This cover closes the output end of a greased robot gear and turns with it. Take z = 0 at its outer face, rising inward.

- Host: pilot 95 h7; twelve M3 screws on an 84 mm circle, from 0°.
- At z = 4 a 2 mm steel flange, 89.98 mm across, lies against the cover, with a ring of the same diameter behind it. Centre both. A 76 × 1 O-ring seals the flange.
- Inside 75 mm the flange thins to a flexing diaphragm, 1.7 mm clear of z = 4. Its barrel, 49.1 mm inside, runs inward.
- A 30 × 42 × 7 ball bearing sits at z = 5.5 to 12.5 and brings 160 N of thrust.
- A 30 × 40 × 4 shaft seal goes in from outside.
- Four M3 threads in the ring, on 84 mm from 15°, start at z = 6. No head may stand out.

Keep it light: the unit's mass is limited. 2,000 a year.

The cover has to hold a bearing true to two pilots and stay light. It is aluminium 6061-T6, turned from bar, with the 90 mm pilot, O-ring groove and bearing seat cut in one chucking so that they share an axis.

The plate is 4 mm. A skirt reaches to z = 11, over the flange and 5 mm of the ring. The bearing sits in a 46.5 mm hub, which leaves 2.25 mm of wall round it and 1.3 mm to the barrel.

A 1 mm web parts seal and bearing. Its 38.4 mm bore lets it back only the bearing's outer ring. The seal's seat is 4.5 mm deep, so the seal lies 0.5 mm under the face.

The groove is 0.78 mm deep and squeezes the 1 mm cord by 22%. Counterbores 2 mm deep sink button heads and leave 2 mm of plate under them. The part is clear anodised.

The model, in CadQuery:

```python
"""Large cover. Its skirt centres the flexspline and the outer ring; its hub carries the rear bearing inside the flexspline."""

import cadquery as cq

LARGE_D = 95
RING_D = 90
LARGE_PCD, LARGE_HOLES = 84, 12
BOLT_HOLE = 3.5  # for the host's M3 screws
SEAL_SUNK = 0.5  # a shaft seal is pressed home on its seat's floor, and then lies so far under the cover's face
EDGE = 0.3
LEAD_IN = 0.5
M3_CLEAR = 3.4
COVER_SCREWS = 4
SINK_D = 6.2
LARGE_SINK = 2
LARGE_SCREW_AT = 180 / LARGE_HOLES
BEARING_OD = 42
BEARING_W = 7
SEAL_OD, SEAL_W = 40, 4
SEAL_SEAT = SEAL_W + SEAL_SUNK
FLANGE_O_RING = 76
CORD = 1
GROOVE_W = 1.5
GROOVE_DEPTH = 0.78
FLANGE_GROOVE_D = FLANGE_O_RING + CORD
WEB_T, WEB_BORE = 1, 38.4  # the wall between seal and bearing
LARGE_H, LARGE_PLATE = 11, 4
HUB_D, HUB_H, HUB_FILLET = 46.5, SEAL_SEAT + WEB_T + BEARING_W, 1
AT_REAR_BEARING = SEAL_SEAT + WEB_T

cover = (
    cq.Workplane("XZ")
    .moveTo(SEAL_OD / 2, EDGE)
    .lineTo(SEAL_OD / 2 + EDGE, 0)
    .lineTo(LARGE_D / 2 - LEAD_IN, 0)
    .lineTo(LARGE_D / 2, LEAD_IN)
    .lineTo(LARGE_D / 2, LARGE_H - EDGE)
    .lineTo(LARGE_D / 2 - EDGE, LARGE_H)
    .lineTo(RING_D / 2 + EDGE, LARGE_H)
    .lineTo(RING_D / 2, LARGE_H - EDGE)
    .lineTo(RING_D / 2, LARGE_PLATE)
    .lineTo(HUB_D / 2 + HUB_FILLET, LARGE_PLATE)
    .radiusArc((HUB_D / 2, LARGE_PLATE + HUB_FILLET), HUB_FILLET)
    .lineTo(HUB_D / 2, HUB_H - EDGE)
    .lineTo(HUB_D / 2 - EDGE, HUB_H)
    .lineTo(BEARING_OD / 2 + LEAD_IN, HUB_H)
    .lineTo(BEARING_OD / 2, HUB_H - LEAD_IN)
    .lineTo(BEARING_OD / 2, AT_REAR_BEARING)
    .lineTo(WEB_BORE / 2, AT_REAR_BEARING)
    .lineTo(WEB_BORE / 2, SEAL_SEAT)
    .lineTo(SEAL_OD / 2, SEAL_SEAT)
    .close()
    .revolve(360, (0, 0, 0), (0, 1, 0))
)

groove = (
    cq.Workplane("XZ")
    .moveTo(FLANGE_GROOVE_D / 2, LARGE_PLATE - GROOVE_DEPTH / 2)
    .rect(GROOVE_W, GROOVE_DEPTH)
    .revolve(360, (0, 0, 0), (0, 1, 0))
)
cover = cover.cut(groove)

bolt_holes = (
    cq.Workplane("XY")
    .polarArray(LARGE_PCD / 2, 0, 360, LARGE_HOLES)
    .circle(BOLT_HOLE / 2)
    .extrude(LARGE_PLATE)
)
screw_holes = (
    cq.Workplane("XY")
    .polarArray(LARGE_PCD / 2, LARGE_SCREW_AT, 360, COVER_SCREWS)
    .circle(M3_CLEAR / 2)
    .extrude(LARGE_PLATE)
)
screw_sinks = (
    cq.Workplane("XY")
    .polarArray(LARGE_PCD / 2, LARGE_SCREW_AT, 360, COVER_SCREWS)
    .circle(SINK_D / 2)
    .extrude(LARGE_SINK)
)

result = cover.cut(bolt_holes).cut(screw_holes).cut(screw_sinks)
```
